Finger latch in the web of a swinging lever. Datum: outer face of the web (x = 0, inward positive) and the lower end of its window (z = 0).

- Web: 2 thick; window 18.6 wide and 30.5 high. Behind it the lever's arms stand 22 apart, one on each side of the latch.
- Two 2 mm pins run across behind at x = 8.4, z = 1.5 and 28.5, and must keep the latch in.
- Catch: a fixed wall from x = 2.0 to 4.1 with its upper edge at z = -3.9. The latch must hold behind it, let go when pushed up by 3.5, and snap in by itself as the lever swings shut toward +x.
- Return spring: 3.6 across, 13 long fitted, axis at x = 4.0. Its upper end rests on a post, 3.4 wide, at z = 40.05.
- Pull on the lever while latched: 50 N.
- One finger works it and then pulls the lever out. It must be easy to spot.
- Dry, to 60 °C, V-0; 100,000 a year.

It slides dry on plastic and steel and must be V-0, so it is a V-0 grade of PBT with 30% glass and PTFE, orange to be seen. Acetal slides dry too, but misses V-0 and is weaker at 60 °C.

The body is a finger loop 21.6 x 27 that runs between web and pins with 0.2 of play each way. Lips 18.2 wide pass through the window, and its ends stop them after 3.5 of travel. The opening is 18.6 x 19.5. Behind the upper lip the hole runs 3 further up, so the same finger can hook in and pull.

Below the loop stands a bolt, 12 wide and 2.6 thick, that bites 1.6 behind the wall. With 50 N near its end, 4.7 from the loop, its root sees about 17 MPa. A ramp on its inner side lifts it over the wall on closing.

The lower pin backs the loop 6.2 from the force, so 310 N mm twists the loop's lower wall, half toward each side. If this wall were 1.5 thick like the loop's others, its section of 1.5 x 5 would see about 50 MPa; at 60 °C even this PBT breaks in shear near 40, and acetal yields near 25. So the lower wall is 3 thick, with the finger hole starting at z = 3, and the twist makes about 15 MPa.

On closing, the ramp pushes the latch out against the web, which takes up 0.2 of the gap between bolt and catch, and up to 0.1 more if the latch tilts. With its outer face at x = 4.3 the bolt would have a gap of only 0.2, and could hang on the catch's edge. So this face is at x = 4.6: the gap is 0.5, and at least 0.2 of it is left for the bolt to snap in.

Above the loop a tail with a trough, 4.1 wide, guides the spring and clears the post. It is injection moulded in a straight pull, parted at its back; the core forms the finger hole and the ramp.

The part in CadQuery (millimetres):

```python
"""Slider. A finger loop that runs between the handle's web and two pins, with the bolt below it and the spring's trough above."""

import math

import cadquery as cq

# Material: V-0 PBT with 30% glass and PTFE, orange

WALL = 2
PLAY = 0.2
DRAFT = 0.5
FINGER_W, FINGER_L, FINGER_LIP, LOOP_WALL, SLIDER_T = 18.6, 19.5, 3, 1.5, 7.2
LOWER_WALL = 3  # thicker than the loop's other walls, as the bolt twists it
LOOP_W, LOOP_L = FINGER_W + 2 * LOOP_WALL, LOWER_WALL + FINGER_L + FINGER_LIP + LOOP_WALL
TAIL_W = 7.2
TAIL_L = 16
BOLT_W = 12
BOLT_L = 5.5
BOLT_X = 4.6  # clears the catch even when the ramp pushes the latch against the web
BOLT_RAMP = 2
SLIDER_SPRING = dict(wire=0.5, outer=3.6, active_coils=12, free_length=16, fitted_length=13)


def section(width, length, radius):
    """A rectangle, with rounded corners if it has a radius."""
    sketch = cq.Sketch().rect(width, length)
    return sketch.vertices().fillet(radius).reset() if radius else sketch


def drafted(x, width, z0, z1, depth, draft, radius=0):
    """A block from x towards +x, between z0 and z1, whose sides widen by the draft."""
    grow = depth * math.tan(math.radians(draft))
    start = section(width, z1 - z0, radius)
    end = section(width + 2 * grow, z1 - z0 + 2 * grow, radius + grow if radius else 0)
    return (
        cq.Workplane("YZ", origin=(x, 0, (z0 + z1) / 2))
        .placeSketch(start, end.moved(cq.Location(cq.Vector(0, 0, depth))))
        .loft(ruled=True)
    )


def finger_hole():
    return drafted(front, FINGER_W, LOWER_WALL, LOOP_L - LOOP_WALL, SLIDER_T - front, DRAFT, 0.15)


front, lip, trough = WALL + PLAY, FINGER_W / 2 - PLAY, SLIDER_SPRING["outer"] / 2 + 0.25

loop = drafted(front, LOOP_W, 0, LOOP_L, SLIDER_T - front, DRAFT, 1.5)
tail = drafted(front, TAIL_W, LOOP_L - 1, LOOP_L + TAIL_L, SLIDER_T - front, DRAFT)

# lips in the window; the finger hooks behind the upper one to pull the handle out
lips = (
    cq.Workplane("YZ")
    .moveTo(0, LOWER_WALL / 2)
    .rect(2 * lip, LOWER_WALL)
    .moveTo(0, (LOWER_WALL + FINGER_L + LOOP_L) / 2)
    .rect(2 * lip, LOOP_L - LOWER_WALL - FINGER_L)
    .extrude(front)
)

spring_trough = drafted(
    front, 2 * trough, LOOP_L + 0.05, LOOP_L + TAIL_L + 1, SLIDER_SPRING["outer"] + PLAY, -DRAFT
)

bolt = (
    cq.Workplane("XZ")
    .polyline(
        [
            (BOLT_X, 1),
            (BOLT_X, -BOLT_L),
            (BOLT_X + 0.4, -BOLT_L),
            (SLIDER_T, BOLT_RAMP - BOLT_L),
            (SLIDER_T, 1),
        ]
    )
    .close()
    .extrude(BOLT_W / 2, both=True)
    .intersect(drafted(BOLT_X, BOLT_W - 0.2, -1.5 * BOLT_L, 1.5 * BOLT_L, SLIDER_T - BOLT_X, 1))
)

result = loop.union(tail).union(lips).cut(spring_trough).union(bolt).cut(finger_hole())
```
